- Holds the lower end of a fixed steel pin in a nylon gear case; a gear turns on the pin.
- Datum: the bush's lower face, z = 0, on the pin's axis.
- Nylon seat: Ø5.4, from z = 0 to its mouth at z = 3.5, where it has a 0.3 mm lead-in.
- Pin: hardened, Ø2 m6, pressed in from above and passing right through.
- The gear rests on the top face at z = 3.5, on a ring of Ø3.1, and turns at up to 176 rpm.
- Side load from the pin: 270 N at stall. Bare nylon should see no more than about 20 MPa.
- Greased, indoors, 0 to 40 °C.
- 100,000 a year.

A 2 mm pin straight in the nylon would press with 270 / (2 × 3.5) = 39 MPa. The bush spreads the same load over the 5.4 mm seat. Its lower chamfer and the seat's lead-in leave 3.0 mm of the depth to bear, which gives 270 / (5.4 × 3.0) = 17 MPa, so the bush fills the seat's whole depth.

Free-cutting brass turns quickly from bar and is a good partner for the steel ring that rubs on its top. The outside is 5.45 mm, 0.05 mm over the seat, and is knurled to grip the nylon. The bore is reamed to 2.0 mm, so the m6 pin is a light press. Every edge has a 0.2 mm chamfer, inside and out at both ends. The bush can therefore go in either way up, and pin and bush both start straight.

The part in FreeCAD (millimetres):

```python
"""Deck bush. The 2 mm steel pin, THIRD_PIN below, is pressed into it. The knurl is drawn as a plain cylinder over its crests."""

import FreeCAD as App
import Part
from FreeCAD import Vector

BUSH_SEAT, BUSH_GRIP, BUSH_CHAMFER, BUSH_LEAD, DECK_BUSH_L = 5.4, 0.05, 0.2, 0.2, 3.5
THIRD_PIN = 2.0
DECK_BUSH_BORE = THIRD_PIN


def turned(profile):
    """A body of revolution about z through (radius, z) corners."""
    points = [Vector(radius, 0, z) for radius, z in profile]
    face = Part.Face(Part.makePolygon(points + points[:1]))
    return face.revolve(Vector(0, 0, 0), Vector(0, 0, 1), 360)


def bush_profile(length):
    outside = (BUSH_SEAT + BUSH_GRIP) / 2
    return [(outside - BUSH_CHAMFER, 0), (outside, BUSH_CHAMFER), (outside, length - BUSH_CHAMFER), (outside - BUSH_CHAMFER, length)]


bore_d = DECK_BUSH_BORE
length = DECK_BUSH_L

bore, lead = bore_d / 2, BUSH_LEAD

result = turned([(bore, lead), (bore + lead, 0), *bush_profile(length), (bore + lead, length), (bore, length - lead)])
Part.show(result)
```
